Under the hood of a laboratory cabinet, a bare steel front panel faces the operator. This part covers it and carries the hood's shape down to the knee recess. Measure forward from the panel's face, and up from the floor.

The hood is 600 mm wide in plan. Its front is bowed to a 1,900 mm radius, stands 42 mm forward at the middle, and has 16 mm corners. Its lower edge lies at 960 mm height at the panel and falls 6.5° forward. The side panels end 13 mm below that line. Below, the knee recess meets the panel's face at about 825 mm and rises forward at about 40°; thighs pass there.

Four 4.2 mm tapping screws come through the panel from behind, 200 mm to each side of the centre, at heights of 880 and 920 mm. They stand 14.5 mm proud.

It carries no load beyond knocks. We make 400 a year, and all casing tooling together may cost $25,000.

A bowed cover 600 mm wide can't be folded from sheet, and a steel injection mould would eat into a $25,000 budget for the whole casing. It is cast polyurethane from a resin mould, painted.

In plan it repeats the hood's bow and corners. The top edge lines up with the side panels and leaves the 13 mm gap under the hood. The underside continues the knee recess at about 40°, so no lip meets the thighs.

Top and bottom draw together toward the front, and the hollow opens straight to the back. The mould can therefore part along one direction without side cores. The front wall is 6.7 mm thick, and the end walls are 6 mm. The hollow is 68 mm high, and the wedge beneath it stays solid.

Four 12 mm bosses take the screws. They run through to the front wall, which holds them. Their 3.3 mm holes are 16.5 mm deep, 2 mm more than the screws reach.

The model, in FreeCAD:

```python
"""Fascia. Forward is -x, and the panel's face lies at x = -238; z is the height above the floor, and y = 0 is the centre."""

from math import cos, radians, sin, tan

import FreeCAD as App
import Part
from FreeCAD import Vector

X = Vector(1, 0, 0)
BOTH = (-1, 1)
HALF = 300
SKIN = 1.5
SEAM_Z = 974
SEAM_SLOPE = 6.5


def seam(x):
    return x, SEAM_Z + x * tan(radians(SEAM_SLOPE))


NOSE = -236.5
FASCIA_SCREWS = [(NOSE, s * 200, z) for s in BOTH for z in (880, 920)]
WALL = 6
HOOD_FRONT = -280


def rounded(points, radii):
    """A wire through the points, with its corners rounded."""
    corners = []
    for k, (p, r) in enumerate(zip(points, radii)):
        if not r:
            corners.append((p,))
            continue
        a = (points[k - 1] - p).normalize()
        b = (points[(k + 1) % len(points)] - p).normalize()
        half = a.getAngle(b) / 2
        middle = (a + b).normalize()
        corners.append((p + a * (r / tan(half)), p + middle * (r / sin(half) - r), p + b * (r / tan(half))))
    edges = []
    for this, following in zip(corners, corners[1:] + corners[:1]):
        if len(this) > 1:
            edges.append(Part.Arc(*this).toShape())
        edges.append(Part.LineSegment(this[-1], following[0]).toShape())
    return Part.Wire(edges)


def prism(points, bottom, top):
    wire = rounded([Vector(p[0], p[1], bottom) for p in points], [sum(p[2:]) for p in points])
    return Part.Face(wire).extrude(Vector(0, 0, top - bottom))


def rods(d, places, way, length):
    return [Part.makeCylinder(d / 2, length, Vector(*p), way) for p in places]


def bow(inset, back):
    """The plan of hood and fascia."""
    return [
        (back, inset - HALF),
        (back, HALF - inset),
        (inset - 257, HALF - inset, 16 - inset),
        (HOOD_FRONT - 16 + inset, 0, 1900),
        (inset - 257, inset - HALF, 16 - inset),
    ]


back = NOSE - SKIN
hollow = prism(bow(WALL, back), 866, 934)

side = [(back, 825), seam(back), seam(-290), (-290, 868), (back, 825)]
profile = Part.makePolygon([Vector(x, -HALF - 1, z) for x, z in side])
envelope = Part.Face(profile).extrude(Vector(0, 2 * (HALF + 1), 0))

p = prism(bow(0, back), 820, 960).common(envelope).cut(hollow)
p = p.fuse(rods(12, [(back, y, z) for _, y, z in FASCIA_SCREWS], -X, 28)).removeSplitter()
p = p.cut(rods(3.3, FASCIA_SCREWS, -X, 18))

result = p
Part.show(result)
```
